Just past the elbow joint, a robot's forearm turns through a right angle, and this hollow piece makes the turn, with six loose leads inside and water jets outside. Measured from the point where its two axes cross, it receives one 95 mm spigot at a shoulder 65 mm along z and another at a shoulder 77 mm along x; each spigot reaches 2 mm past the shoulder, carries an O-ring round its tip and a 3 mm dowel on an 85 mm circle, 7.5° from +y (toward -x on the first, toward +z on the second), and has twelve evenly spaced radial M5 threads, +y midway between two of them, 5 mm outside the shoulder, and the covers over those screws need a 112 mm seat. The neighbours are 116 mm across and begin 11 mm outside each shoulder, where the one at the z end turns, the joint's torque about z peaks at 215 N m, and the yearly need is 1,000.

A hollow bend with narrower throats at both ends can't release a solid core. So I cast it in A356 by gravity die casting, with a sand core for the inside.

The outside keeps the neighbours' 116 mm, with a 3.5 mm wall. The centre line bends at 64 mm, almost all that the 65 mm shoulder allows. That leaves a 6 mm radius inside the bend.

Each end has a throat of 79 mm for the leads and a bored socket, whose flat floor squeezes the spigot's O-ring. Milled flats let the M5 heads lie 0.2 mm under the covers' 112 mm seat, with 3.3 mm of metal beneath them. Even if only that thin ring carried the moment, less its screw holes, it would see about 11 MPa in bending at the x end.

The model, in CadQuery:

```python
"""Elbow bend."""

import math
import cadquery as cq

ELBOW_OFFSET = 139
LEAD = 0.5  # lead-in chamfers
PLAY = 0.04  # pilots lie this much under their bores
HEAD_SINK, HEAD_POCKET_R = 0.2, 3  # the link screws' heads lie so far under their neck, in milled pockets
DOWEL = 3
SEAM_GAP, SINK = 0.5, 2  # air at a turning seam; how far a spigot passes its socket's shoulder
CLEAR_FINE = {4: 4.3, 5: 5.3, 6: 6.4}
HEAD = {2: 3.8, 2.5: 4.5, 3: 5.5, 4: 7, 5: 8.5, 6: 10}


def sin(angle):
    return math.sin(math.radians(angle))


def cos(angle):
    return math.cos(math.radians(angle))


def circle(d, count, first=0.0):
    """Evenly spaced points on a pitch circle."""
    return [(d / 2 * cos(first + 360 * k / count), d / 2 * sin(first + 360 * k / count)) for k in range(count)]


class Size:
    """One size of joint: its named sizes, and the stations along its axis that follow from them."""

    def __init__(j, name, d, face, seam, wall, neck_d, spigot_d, throat_d, throat_t, link_m, link_n, link_at, dowel_pcd):
        j.name = name
        j.d, j.face, j.seam, j.wall = d, face, seam, wall
        j.neck_d, j.spigot_d, j.throat_d, j.throat_t = neck_d, spigot_d, throat_d, throat_t
        j.link_m, j.link_n, j.link_at, j.dowel_pcd = link_m, link_n, link_at, dowel_pcd
        j.neck = j.seam - SEAM_GAP
        j.z_socket = -j.face - j.seam  # the shoulder of the link that the output carries
        j.link_seat = j.neck_d / 2 - j.link_m - HEAD_SINK  # the radius at which the link screws bear
        j.link_grip = j.link_seat - j.spigot_d / 2
        j.link_angles = [(k + 0.5) * 360 / j.link_n for k in range(j.link_n)]
        j.dowel_at = circle(j.dowel_pcd, 1, 90 + 90 / j.link_n)[0]


MEDIUM = Size(
    "Medium", d=116, face=63, seam=11,
    wall=3.5, neck_d=112, spigot_d=95, throat_d=79, throat_t=4, link_m=5, link_n=12, link_at=5, dowel_pcd=85)
ELBOW_IN, ELBOW_OUT, ELBOW_BEND = ELBOW_OFFSET + MEDIUM.z_socket, 77, 64


def port_frame(port):
    """A socket's frame: z out of the socket, the origin in the plane of its shoulder."""
    return cq.Plane(origin=(port, 0, 0), xDir=(0, 0, -1), normal=(1, 0, 0))


def head_pocket(j):
    """A link screw's pocket and hole, on the x axis of its socket."""
    length, width = 3 * j.link_m, HEAD[j.link_m] + 2 * HEAD_POCKET_R
    pocket = (
        cq.Workplane("XY")
        .center(j.link_seat + length / 2, 0)
        .rect(length, width)
        .extrude(j.neck)
        .edges("|Z")
        .fillet(HEAD_POCKET_R)
    )
    hole = (
        cq.Workplane("YZ", origin=(j.link_seat, 0, j.link_at))
        .circle(CLEAR_FINE[j.link_m] / 2)
        .extrude(-(j.link_grip + 1))
    )
    return pocket.union(hole)


def socket(j, body, at):
    """The neck and bore that take a spigot, with the pockets and holes for its radial screws and the reamed hole for its dowel."""
    neck = cq.Workplane(at).circle(j.neck_d / 2).extrude(j.neck)
    r = j.spigot_d / 2
    room = (
        cq.Workplane("XZ")
        .polyline([(0, -SINK), (r, -SINK), (r, j.neck - LEAD), (r + LEAD, j.neck), (0, j.neck)])
        .close()
        .revolve(360, (0, 0), (0, 1))
    )
    pocket = head_pocket(j)
    for angle in j.link_angles:
        room = room.union(pocket.rotate((0, 0, 0), (0, 0, 1), angle))
    body = body.union(neck).cut(cq.Workplane(obj=room.val().moved(at.location)))
    return (
        body.copyWorkplane(cq.Workplane(at).workplane(offset=-SINK))
        .pushPoints([j.dowel_at])
        .cskHole(DOWEL + PLAY / 2, DOWEL + 2 * LEAD, 90, depth=j.throat_t + 1)
    )


ELBOW_SOCKETS = (cq.Plane(origin=(0, 0, ELBOW_IN)), port_frame(ELBOW_OUT))


def elbow_sweep(d, inlet, outlet):
    """A round bar along the elbow's centre line, from z = inlet to x = outlet."""
    start = cq.Plane(origin=(0, 0, ELBOW_BEND))
    bar = cq.Workplane(start).circle(d / 2).revolve(90, (ELBOW_BEND, 0), (ELBOW_BEND, -1))
    for at in (start, port_frame(ELBOW_BEND)):
        bar = bar.union(cq.Workplane(at).circle(d / 2).extrude(d))
    limits = (
        cq.Workplane("XY")
        .box(outlet + d, 2 * d, inlet + d, centered=(False, True, False))
        .translate((-d, 0, -d))
    )
    return bar.intersect(limits)


def elbow_room():
    """What the sand core leaves."""
    j = MEDIUM
    room = elbow_sweep(j.d - 2 * j.wall, ELBOW_IN - SINK - j.throat_t, ELBOW_OUT - SINK - j.throat_t)
    for at in ELBOW_SOCKETS:
        throat = (
            cq.Workplane(at)
            .workplane(offset=-SINK - j.throat_t)
            .circle(j.throat_d / 2)
            .extrude(j.throat_t + SINK + j.seam)
        )
        room = room.union(throat)
    return room


def make_elbow_bend():
    bend = elbow_sweep(MEDIUM.d, ELBOW_IN, ELBOW_OUT).cut(elbow_room())
    for at in ELBOW_SOCKETS:
        bend = socket(MEDIUM, bend, at)
    return bend


result = make_elbow_bend()
```
